A quadcopter's camera hangs from the roof plate on four soft mounts that keep rotor vibration out of the picture. Design the mount.

Datum: top of the camera cradle's flange, on the mount's axis; mm.
- Flange: 1.2 thick, hole 3 across.
- Roof plate: underside at 3.8, 1.5 thick, hole 3 across. From above the hole is widened to 5, 0.7 deep. Nothing may stand above the plate, since the battery lies there.
- Camera and cradle weigh about 20 g together. At full thrust they pull down with six times their weight.
- Fitted and changed by hand, without loose parts.
- 0 to 40 °C, outdoors.
- 8,000 a year.

Six times 20 g is 1.2 N, or 0.3 N for each mount. So light a load needs a very soft spring, and a solid plug in a 3.8 mm gap would be stiff. The mount is therefore a hollow ball of silicone, 5.4 mm across with a 1 mm wall at its middle. Silicone also stays soft in the cold.

A 3 mm neck at each end fills its hole, and a head beyond it holds the mount. The lower head is 4.2 mm across with a bevelled edge to start it through the flange. The upper one is 4.8 mm across and 0.7 mm thick, so it lies flush in the plate's pocket.

A 1.3 mm bore runs right through. It lets the heads fold when they are pulled through the holes, and gives the core in the mould its support. The damping itself has to be tested with a camera.

The part in CadQuery (millimetres):

```python
"""Damper. A hollow ball between two necks; its origin is where it sits on the flange."""

import cadquery as cq

SOLE, BOTTOM_T, STANDOFF_L, TOP_T = 2.2, 2.5, 24, 1.5
DECK = SOLE + BOTTOM_T
CEILING = DECK + STANDOFF_L
PIVOT_Z = DECK + 18.3
FLANGE_Z = 0.7
FLANGE_T = 1.2
DAMPER_BALL = 5.4
DAMPER_NECK = 3
DAMPER_HEAD = 4.8
DAMPER_HEAD_T = 0.7
DAMPER_SEAT = 4.2
DAMPER_BORE = 1.3
DAMPER_WALL = 1
DAMPER_H = CEILING - PIVOT_Z - FLANGE_Z - FLANGE_T

top, foot = DAMPER_H + TOP_T, -FLANGE_T - DAMPER_HEAD_T
neck, head, seat, bore = DAMPER_NECK / 2, DAMPER_HEAD / 2, DAMPER_SEAT / 2, DAMPER_BORE / 2
damper = (
    cq.Workplane("XZ")
    .moveTo(seat, 0)
    .lineTo(neck, 0)
    .lineTo(neck, -FLANGE_T)
    .lineTo(seat, -FLANGE_T)
    .lineTo(seat, foot + 0.3)
    .lineTo(seat - 0.3, foot)
    .lineTo(bore, foot)
    .lineTo(bore, 0.7)
    .threePointArc((DAMPER_BALL / 2 - DAMPER_WALL, DAMPER_H / 2), (bore, DAMPER_H - 0.7))
    .lineTo(bore, top)
    .lineTo(head, top)
    .lineTo(head, top - DAMPER_HEAD_T)
    .lineTo(neck, top - DAMPER_HEAD_T)
    .lineTo(neck, DAMPER_H)
    .lineTo(seat, DAMPER_H)
    .threePointArc((DAMPER_BALL / 2, DAMPER_H / 2), (seat, 0))
    .close()
    .revolve(360, (0, 0, 0), (0, 1, 0))
)

result = damper
```
